- Feeds water at up to 14.5 MPa from a standing pipe into the turning shaft of a hose reel.
- Datum: a shoulder on the shaft. A retaining clip sits 27.6 mm outward of it, and the part lives between the two.
- Shaft: 13.95 mm in diameter. It carries two O-rings of 2 mm cord, in grooves 10.8 mm across, centred 3.8 and 23.8 mm from the datum. Its water holes are at 13.8 mm.
- The O-rings are on the shaft before this part is pushed over them.
- The pipe comes from below, with an M10 x 1 male end 7.5 mm long.
- Room: 42 mm front to back, 22 mm below the axis.
- Turns only while the hose is wound. 60,000 a year.

The seals set the bore. At 14 mm it leaves 1.6 mm for a 2 mm cord, a squeeze of 20%, and a gap of only 0.025 mm a side for pressure to push rubber into. With equal seals at both ends the water gives no end thrust.

During assembly one O-ring has to travel past the pipe's port, whose edge would cut it. The bore therefore opens to 16 mm over the middle, more than the free ring, with sloping ends. Chamfers of 30° lead the rings in at both mouths.

The body is 27 mm long and has 0.6 mm of play on the shaft. It is 32 mm hexagon bar, which gives a flat for the port and a hold for a spanner. The M10 x 1 thread runs right through the 8 mm of wall there.

Between the seals the pressure pulls the body apart with 4.6 kN. Half of that crosses the port's side, about 8 x 17 mm of metal: 17 MPa. Brass C360 bears it, runs well on the shaft and does not rust.

CAD program (CadQuery, mm):

```python
"""Swivel. z = 0 is the end face beside the shaft's shoulder, and z runs outward along the shaft; +Y points down, to the pipe."""

from math import radians, sqrt, tan
import cadquery as cq

LEAD, LEAD_ANGLE = 1, 30  # the chamfer at the mouth of each bore that a seal enters
SWIVEL_LENGTH = 27
SWIVEL_BORE = 14
SWIVEL_HEX = 32
SWIVEL_RELIEF = [(SWIVEL_BORE, 6.5), (16, 8.3), (16, 18.7), (SWIVEL_BORE, 20.5)]

mouth = SWIVEL_BORE + 2 * LEAD * tan(radians(LEAD_ANGLE))
bore_outline = [
    (0, 0),
    (mouth, 0),
    (SWIVEL_BORE, LEAD),
    *SWIVEL_RELIEF,
    (SWIVEL_BORE, SWIVEL_LENGTH - LEAD),
    (mouth, SWIVEL_LENGTH),
    (0, SWIVEL_LENGTH),
]
bore = (
    cq.Workplane("XZ")
    .polyline([(d / 2, z) for d, z in bore_outline])
    .close()
    .revolve(360, (0, 0), (0, 1))
)

# The side hole runs from the relief out through the +Y flat
side_hole = (
    cq.Workplane("XZ", origin=(0, 0, SWIVEL_LENGTH / 2))
    .circle(10 / 2)
    .extrude(-SWIVEL_HEX)
)

result = (
    cq.Workplane("XY")
    .polygon(6, 2 * SWIVEL_HEX / sqrt(3))
    .extrude(SWIVEL_LENGTH)
    .cut(bore)
    .cut(side_hole)
)
```
